- Mopping cloth under the water tank of a floor robot. The owner pulls it off and washes it.
- Datum: wheel axle y = 0, centreline x = 0; rear is +y.
- Tank base: flat, 3 mm above the floor, bounded by a radius of 173.6 mm about (0, 1.5) and a straight front edge at y = 43.9.
- Two hook strips in the base, 18 mm wide, on radius 156 about the same centre.
- Front edge: a sewn-on hem 6 mm wide along y = 49, x = ±100.
- Water drips onto it at x = ±60, y = 73.
- A wheel 12 mm across and 4 mm wide stands on the floor at (0, 158) and must run free.
- 300,000 a year with the robots.

The cloth has to press on the floor without a spring. I make it 4 mm thick under a base 3 mm up, so the whole base squeezes it by a quarter.

Felt soaks up the drips and spreads them sideways, and the hooks grip its fibres, so it needs no backing piece. It is cut flat on a steel-rule die.

The outline follows the base, about 1 mm inside its round edge and level with its front edge: radius 172.5 mm, front at y = 44. No rim hangs out to fold under. That wipes a band 334 mm wide.

At the tail a slot 20 mm wide starts at y = 148 and runs out through the rear edge. It leaves 8 mm on each side of the wheel, so wet fibres aren't drawn in. An open slot also lets the cloth be pulled off without threading it over the wheel.

The part in build123d (millimetres):

```python
"""Cloth."""

import math
from build123d import *

DRAFT = 0.6
RADIUS, HALF_GAP = 175.0, 1.5
REAR = (0, HALF_GAP)
COVER_END = 42.0
CLOTH_T = 4.0
TAIL_Y = 158.0


def sin(degrees):
    return math.sin(math.radians(degrees))


def cos(degrees):
    return math.cos(math.radians(degrees))


def polar(r, angle, centre=(0, 0)):
    return centre[0] + r * cos(angle), centre[1] + r * sin(angle)


def rect(x0, x1, y0, y1, r=0.0):
    with BuildSketch() as sketch, Locations(((x0 + x1) / 2, (y0 + y1) / 2)):
        if r:
            RectangleRounded(abs(x1 - x0), abs(y1 - y0), r)
        else:
            Rectangle(abs(x1 - x0), abs(y1 - y0))
    return sketch.sketch


def discs(d, *centres):
    with BuildSketch() as sketch, Locations(*(centres or [(0, 0)])):
        Circle(d / 2)
    return sketch.sketch


def belt(*circles):
    """The outline drawn taut round circles (x, y, r), which are listed anticlockwise."""
    ways = [math.degrees(math.atan2(b[1] - a[1], b[0] - a[0]) - math.acos((a[2] - b[2]) / math.dist(a[:2], b[:2])))
            for a, b in zip(circles, circles[1:] + circles[:1])]
    with BuildSketch() as sketch:
        with BuildLine():
            for k, (x, y, r) in enumerate(circles):
                start, end, following = ways[k - 1], ways[k], circles[(k + 1) % len(circles)]
                ThreePointArc(*(polar(r, a, (x, y)) for a in (start, start + (end - start) % 360 / 2, end)))
                Line(polar(r, end, (x, y)), polar(following[2], end, following))
        make_face()
    return sketch.sketch


def oval(a, b, width):
    return belt((*a, width / 2), (*b, width / 2))


def prisms(sketches, z0, z1, on=Plane.XY, draft=DRAFT):
    """Sketches on a plane, extruded from level z0 to z1; they narrow toward z1 by the draft."""
    way, start = on.z_dir * math.copysign(1, z1 - z0), on.offset(z0)
    solids = []
    for sketch in sketches if isinstance(sketches, list) else [sketches]:
        for face in (start * sketch).faces():
            solid = Solid.extrude(face, way * abs(z1 - z0))
            if draft:
                solid = solid.draft([f for f in solid.faces() if abs(f.normal_at().dot(way)) < 0.01], Plane(start.origin, z_dir=way), draft)
            solids.append(solid)
    return solids


def pad(sketches, z0, z1, on=Plane.XY, draft=DRAFT):
    add(prisms(sketches, z0, z1, on, draft))


def cloth_outline():
    return (discs(2 * RADIUS - 5, REAR) & rect(-200, 200, COVER_END + 2, 200)) - oval((0, TAIL_Y), (0, 190), 20)


with BuildPart() as cloth:
    pad(cloth_outline(), 0, CLOTH_T, draft=0)

result = cloth.part
```
